A swivelling deburring blade slides 21 mm in and out of a tube cutter's spine on this part, worked by the thumb and locked at both ends against a 50 N push. Measured rearward from its front end and up from the blade's axis, the track is a 9.3 mm round bore with a slot 3.9 mm wide reaching 6.75 mm below, and a thumb slot 6.3 mm wide opening through the spine's surface 11 mm above. Either side of that slot, 11 mm wide overall, runs a groove with its roof at 2.45 mm; notches 2.8 mm long rise to 3.65 mm, starting at 23 mm with the blade out and 21 mm further back when stowed. The blade's 3.2 mm shank ends at 14.9 mm, has a 2.3 mm groove at 12.35 mm, must turn freely and be replaceable by hand, and sees 20 N sideways; 50,000 a year.

Sliding, latching and snapping in one piece call for acetal, moulded on its middle plane with a side core for the blade's bore.

The body is 9 mm round, with a keel 3.6 mm wide in the lower slot that stops it rolling. The thumb pad sits on a spring arm 2.2 x 4.4 mm and about 10 mm long. Two square lugs beside the pad stand in the notches, so a push on the blade can't cam them out. Bending the arm 4.2 degrees drops them by about 1.2 mm, just past the 1.05 mm by which they catch. By the arm's stiffness that takes about 6 N.

The blade's bore narrows from 3.5 to 3.3 mm, and a wall 0.1 mm behind the shank takes the push. A finger 7 mm long and 1.2 mm thick snaps 0.38 mm into the shank's groove, at about 1.8 per cent strain. Sloped flanks let the blade be pulled out.

The model, in CadQuery:

```python
"""Carrier."""

import math
import cadquery as cq

DRAFT = 2
TRACK_DEPTH = 11
CARRIER_D, KEEL_W, KEEL_Y = 9, 3.6, -6.6
CARRIER_L, KEEL_L, BEAM_Y, BEAM_T = 50, 31, -0.2, 1.6  # a T-beam runs back under the pad to the round tail
PAD_X, PAD_L, PAD_W, PAD_H, PAD_TEETH, PAD_DISH = 28.3, 15.6, 6, 3.2, 15, 1.5
PAD_FRONT, PAD_REAR = PAD_X - PAD_L / 2, PAD_X + PAD_L / 2
ARM_ROOT, ARM_Y, ARM_T, ARM_W = 46, 1.7, 2.2, 4.4  # the spring that carries the pad
LUG_X = 23
LUG_L = 2.5
LUG_H = 1.8
LUG_W = 10.4
BLADE_BORE = 3.5
BORE_L = 10.5
BLADE_END = 14.9
GROOVE_X = 12.35
FINGER_ROOT, FINGER_Y, FINGER_T, FINGER_GAP, BARB_H = 18.5, -1.9, 1.2, 1, 0.68  # snaps into the groove; the blade pulls out by hand


def outline(corners):
    points = [corner[:2] for corner in corners]
    sketch = cq.Sketch().polygon(points + points[:1])
    for x, y, radius in corners:
        if radius:
            sketch = sketch.vertices(cq.selectors.NearestToPointSelector((x, y, 0))).fillet(radius).reset()
    return sketch


def oblong(x0, x1, y0, y1, radius=0):
    return outline([(x0, y0, radius), (x1, y0, radius), (x1, y1, radius), (x0, y1, radius)])


def pocket(sketch, depth, taper, z=0):
    """A drafted prism that stands on the plane at z."""
    return cq.Workplane("XY", origin=(0, 0, z)).placeSketch(sketch).extrude(depth, taper=taper)


def round_body(steps):
    """A round body along x, from its (x, diameter) corners."""
    points = [(steps[0][0], 0), *[(x, d / 2) for x, d in steps], (steps[-1][0], 0)]
    return cq.Workplane("XY").polyline(points).close().revolve(360, (0, 0, 0), (1, 0, 0))


def both_ways(half):
    return half.union(half.mirror("XY"))


def blade_bore():
    length = BORE_L + 0.5
    tip_r = BLADE_BORE / 2 - length * math.tan(math.radians(0.55))
    return cq.Workplane(obj=cq.Solid.makeCone(BLADE_BORE / 2, tip_r, length, cq.Vector(0, 0, 0), cq.Vector(1, 0, 0)))


def thumb_pad():
    """Half of the serrated pad, with its lug and its spring arm."""
    pad_r = (PAD_L ** 2 / 4 + PAD_H ** 2) / (2 * PAD_H)
    centre, arc = (PAD_X, TRACK_DEPTH + PAD_H - pad_r), math.degrees(math.asin(PAD_L / 2 / pad_r))
    sides = [(PAD_FRONT, ARM_Y + 1.8), (LUG_X, ARM_Y), (PAD_REAR, ARM_Y), (PAD_REAR, 2 * TRACK_DEPTH), (PAD_FRONT, 2 * TRACK_DEPTH)]
    pad = (
        cq.Workplane("XY").moveTo(*centre).circle(pad_r).extrude(PAD_W / 2, taper=1)
        .intersect(cq.Workplane("XY").polyline(sides).close().extrude(PAD_W / 2, taper=1))
    )
    # the notches are 0.5 square at mid-width and open with the draft
    notch = 0.5 + PAD_W * math.tan(math.radians(1))
    notches = (
        cq.Workplane("XY", origin=(*centre, PAD_W / 2))
        .polarArray(pad_r, 90 - arc + arc / PAD_TEETH, 2 * arc / PAD_TEETH, PAD_TEETH, fill=False)
        .polygon(4, notch * math.sqrt(2))
        .extrude(-PAD_W / 2, taper=1)
    )
    dish_z = PAD_W / 2 - PAD_DISH
    dish = (
        cq.Workplane("XY", origin=(0, 0, dish_z)).moveTo(*centre).circle(pad_r - 1.3).extrude(PAD_DISH)
        .intersect(pocket(oblong(PAD_FRONT + 1.6, PAD_REAR - 1.6, ARM_Y + ARM_T + 0.4, 2 * TRACK_DEPTH), PAD_DISH, 0, dish_z))
    )
    return (
        pad.cut(notches)
        .cut(dish)
        .union(pocket(oblong(LUG_X, LUG_X + LUG_L, ARM_Y, ARM_Y + LUG_H), LUG_W / 2, taper=1))
        .union(pocket(oblong(PAD_REAR - 1, ARM_ROOT + 1, ARM_Y, ARM_Y + ARM_T), ARM_W / 2, taper=1))
    )


r, wall_x, cut_x, finger_under = CARRIER_D / 2, BLADE_END + 0.1, PAD_FRONT - 1.2, FINGER_Y - FINGER_T
keel = [(0.3, BEAM_Y, 0), (0.3, KEEL_Y, 1.5), (KEEL_L, KEEL_Y, 2), (KEEL_L + 3, 0.5 - r, 0), (KEEL_L + 3, BEAM_Y, 0)]
pad_room = [(cut_x, r + 1, 0), (cut_x, ARM_Y - 0.3, 1), (LUG_X - 0.6, BEAM_Y, 2), (ARM_ROOT, BEAM_Y, 0.6), (ARM_ROOT, r + 1, 0)]
window = [(BORE_L, -FINGER_Y, 0.3), (wall_x, -FINGER_Y, 0.8), (wall_x, FINGER_Y + FINGER_GAP, 0), (FINGER_ROOT, FINGER_Y + FINGER_GAP, 0.4),
          (FINGER_ROOT, finger_under - FINGER_GAP, 0.4), (BORE_L, finger_under - FINGER_GAP, 0.4)]
finger = oblong(BORE_L + FINGER_GAP, FINGER_ROOT + 1, finger_under, FINGER_Y)
sunk = FINGER_T / 2  # the barb's root inside the finger
barb = [(BORE_L + FINGER_GAP, FINGER_Y - sunk, 0), (GROOVE_X + 0.25 + BARB_H + sunk, FINGER_Y - sunk, 0),
        (GROOVE_X + 0.25, FINGER_Y + BARB_H, 0), (GROOVE_X - 0.25, FINGER_Y + BARB_H, 0), (BORE_L + FINGER_GAP, FINGER_Y + 0.2, 0)]
carrier = (
    round_body([(0, CARRIER_D - 1.6), (2, CARRIER_D), (CARRIER_L - 0.8, CARRIER_D), (CARRIER_L, CARRIER_D - 1.6)])
    .cut(both_ways(pocket(oblong(BORE_L, ARM_ROOT, -r - 1, BEAM_Y - BEAM_T, 0.6), r, taper=-1, z=KEEL_W / 2)))
    .union(both_ways(pocket(outline(keel), KEEL_W / 2, taper=DRAFT)))
    .cut(both_ways(pocket(outline(pad_room), r + 1, taper=-1)))
    .cut(both_ways(pocket(outline(window), r + 1, taper=-1)))
    .union(both_ways(pocket(finger, KEEL_W / 2, taper=1).union(pocket(outline(barb), KEEL_W / 2, taper=1))))
    .union(both_ways(thumb_pad()))
    .cut(blade_bore())
)

result = carrier
```
